Two servo motors lie side by side, 48.2 mm apart, in a window of a robot's arm. Each needs a mount that lets its belt be tightened and leads its heat into the arm. One design must do for both: 1,600 a year.

Datum: the motor's axis on the arm's outer face, X across the arm, Y along it. The motor has a 40 mm square flange, a 30 mm pilot 2 mm high and two M4 threads on 46 mm, at 45° and 225°. The window is 44 mm wide in X, and the motor hangs through it. Beside the window the arm's face is solid, out to X-30.5 and X45. The arm has four M3 threads 6.5 mm deep at X±26.5, Y±15.5.

The motor must move 2 mm along Y, and the fitter sets belt tension by pulling on the mount with a hooked spring gauge. At peak the belt pulls with 64 N.

A flat plate does all of this except give a true gauge reading, laser-cut from 3 mm 5052 aluminium. Aluminium rather than steel, because the motor's heat has to cross the plate sideways to reach the arm on both sides of the window.

The plate measures 73.5 × 43 mm. At 43 mm along the arm, two neighbours 48.2 mm apart keep 5.2 mm between them, more than their travel. In the middle is a 30.3 mm hole for the pilot, with two 4.5 mm holes for the motor's screws.

Four slots, 3.4 mm wide with 2 mm of travel, run along Y, so the motor moves in line with its belt and can't turn. The plate is longer on one side, where a 4 mm eye at X36 takes the spring gauge's hook. The arm's face lies right behind the eye, where a common curved hook can't pass through, so the gauge gets a hook with its tip bent square and 2.5 mm long.

The gauge pulls the belt tight, but can't show its tension. The eye is 36 mm off the belt's line, so the pull also twists the plate, and screws 31 mm apart along Y hold it with 36/31 = 1.16 times the pull each. At a friction of 0.2 they take 2 × 0.2 × 1.16 = 46% of the pull, and the belt gets about half of what the gauge shows. So the gauge only pulls. The fitter nips up the screws and reads the tension on the belt itself, by the pitch of its plucked span: it is 4 × the belt's mass per metre × (span × pitch)². If it's off, the screws are slackened and the plate is pulled again.

One plate serves both motors, since their flanges are the same. Its outline has no left or right, but its two motor holes do: turned over, they lie at 135° and 315° and miss the threads. The same face must lie on the arm at both motors.

CAD program (CadQuery, mm):

```python
"""Arm motor plate."""

import cadquery as cq

PLATE = 3.04
CLEAR = {2.5: 2.9, 3: 3.4, 4: 4.5, 5: 5.5, 8: 9}
MOTOR_80 = {"pilot_d": 30, "pcd": 46, "screw": 4}
ARM_PLATE_BOLTS = [(x, y) for x in (-26.5, 26.5) for y in (-15.5, 15.5)]
ARM_PLATE_X, ARM_PLATE_HALF, TENSION_SLOT, TENSION_EYE, TENSION_EYE_X = (-30.5, 43), 21.5, 2, 4, 36


def make_arm_motor_plate():
    """It leads the motor's heat into the arm; a spring gauge hooks into its eye to pull the belt tight, but the tension is read on the belt."""
    x0, x1 = ARM_PLATE_X
    return (
        cq.Workplane("XY")
        .center((x0 + x1) / 2, 0)
        .rect(x1 - x0, 2 * ARM_PLATE_HALF)
        .extrude(PLATE)
        .edges("|Z")
        .fillet(2.5)
        .faces(">Z")
        .workplane(origin=(0, 0, 0))
        .hole(MOTOR_80["pilot_d"] + 0.3)
        .polarArray(MOTOR_80["pcd"] / 2, 45, 360, 2)
        .hole(CLEAR[MOTOR_80["screw"]])
        .pushPoints(ARM_PLATE_BOLTS)
        .slot2D(TENSION_SLOT + CLEAR[3], CLEAR[3], 90)
        .cutThruAll()
        .pushPoints([(TENSION_EYE_X, 0)])
        .hole(TENSION_EYE)
    )


result = make_arm_motor_plate()
```
